This is the lower of two plates that hold a plotter's carriage together. It rolls along a 40 mm wide rail; x is measured from the rail's centre, y from the carriage's middle, in mm.

- Wheel axles, M5: two fixed at (−29.95, ±22). Two more stand in adjusting bushes with 7.1 spigots, 4.5 long, centred on (29.52, ±21.75), which must turn.
- NEMA 17 motor below, shaft up, at (−80, 0): pilot 22, M3 on a 31 square, 0.21 kg. Its 16 mm pulley is already fitted; the belt runs from it toward the rail, centred 12.5 above the plate's top face.
- Two screws in the plate above, at (−45, 0) and (30, 0), are adjusted from below with a 3 mm key.
- The top face is 2.5 below the rail. Stops hang 5 below the rail at x = −20 to 0, their faces 380 apart. The carriage needs 300 of travel.

The motor can drive it against a stop with 41 N. When somebody leans on the machine, a fixed axle's 10 mm spacer presses down on it with 190 N, against a washer below. Indoors; 500 a year.

Everything here is a hole pattern in one plane, so the plate is laser-cut from 5 mm black cast acrylic.

It measures 145 × 56 mm, from x = −103 to 42. The width covers the motor and all four axles and leaves 380 − 56 = 324 mm of travel. Its edge meets the stops over 2.5 mm of height: 41 / (20 × 2.5) = 0.8 MPa.

The fixed axles get close 5.2 mm holes, since they set the carriage's line. The bushes turn in 7.2 mm holes, and 5 mm of thickness takes the whole 4.5 mm spigot. Cast sheet sold as 5 mm can be as thin as 4.1 mm, though; the spigot would then stand out below and keep the washer off the plate, which would hang loose. The sheet must therefore measure at least 4.6 mm before it is cut. The motor's 22.3 mm hole centres its pilot and lets the pulley through, so motor and pulley go in as one. Two 5.5 mm holes admit the key.

The motor's weight, 50 mm outside the left axles, stresses the section through their holes by 2.1 × 50 / 190 = 0.6 MPa. Against a stop, the belt pulls the pulley with 41 N, 15 mm above the plate's mid-plane, and bends that section the other way by 41 × 15 / 190 = 3.2 MPa, which is still little for acrylic. A lean presses the acrylic round an axle with 190 / 43 = 4.4 MPa.

The part in build123d (millimetres):

```python
"""Carriage plate. The lower plate seats the two eccentrics, and lets a key through to the arm's screws."""

import math
from build123d import *

M3_CLEAR = 3.6
M5_CLEAR = 5.5
M5_CLOSE = 5.2
PLATE = 5
PROFILE = 20
SLOT_LIP = 2
WHEEL_D = 24
ECCENTRIC_THROW = 0.5
ECCENTRIC_HOLE = 7.2
ECCENTRIC_TURN = 60  # drawn this far out from mid-throw, to which it comes once the play of holes and axles is taken up
ECCENTRIC_ALONG, ECCENTRIC_IN = [ECCENTRIC_THROW * f(math.radians(ECCENTRIC_TURN)) for f in (math.cos, math.sin)]  # from the axle to the eccentric's hole: along the profile, and toward it
WHEEL_PRELOAD = 0.05  # set with the eccentrics
WHEEL_STAND = WHEEL_D / 2 - SLOT_LIP - WHEEL_PRELOAD  # from the profile's face to the axle
MOTOR_PITCH = 31
MOTOR_PILOT = 22
MOTOR_HOLE = MOTOR_PILOT + 0.3
MOTOR_SCREWS = [(a * MOTOR_PITCH / 2, b * MOTOR_PITCH / 2) for a in (-1, 1) for b in (-1, 1)]
CARRIAGE_LEFT, CARRIAGE_RIGHT, CARRIAGE_W = -103, 42, 56
CARRIAGE_WHEEL_X, CARRIAGE_WHEEL_Y = PROFILE + WHEEL_STAND, 22
FIXED_WHEELS = [(-CARRIAGE_WHEEL_X, side * CARRIAGE_WHEEL_Y) for side in (-1, 1)]
SET_WHEELS = [(CARRIAGE_WHEEL_X, side * CARRIAGE_WHEEL_Y) for side in (-1, 1)]
SET_HOLES = [(x - ECCENTRIC_IN, y - math.copysign(ECCENTRIC_ALONG, y)) for x, y in SET_WHEELS]
ARM_SCREW_X = (-45, 30)
DRIVE_X = -80


def holes(d, places):
    """Round holes in the sketch that is being drawn."""
    with Locations(*places):
        Circle(d / 2, mode=Mode.SUBTRACT)


set_hole = ECCENTRIC_HOLE
arm_hole = M5_CLEAR

with BuildPart() as plate:
    with BuildSketch():
        with Locations((CARRIAGE_LEFT, 0)):
            RectangleRounded(CARRIAGE_RIGHT - CARRIAGE_LEFT, CARRIAGE_W, 6, align=(Align.MIN, Align.CENTER))
        holes(M5_CLOSE, FIXED_WHEELS)
        holes(set_hole, SET_HOLES)
        holes(MOTOR_HOLE, [(DRIVE_X, 0)])
        holes(M3_CLEAR, [(DRIVE_X + x, y) for x, y in MOTOR_SCREWS])
        holes(arm_hole, [(x, 0) for x in ARM_SCREW_X])
    extrude(amount=PLATE)

result = plate.part
```
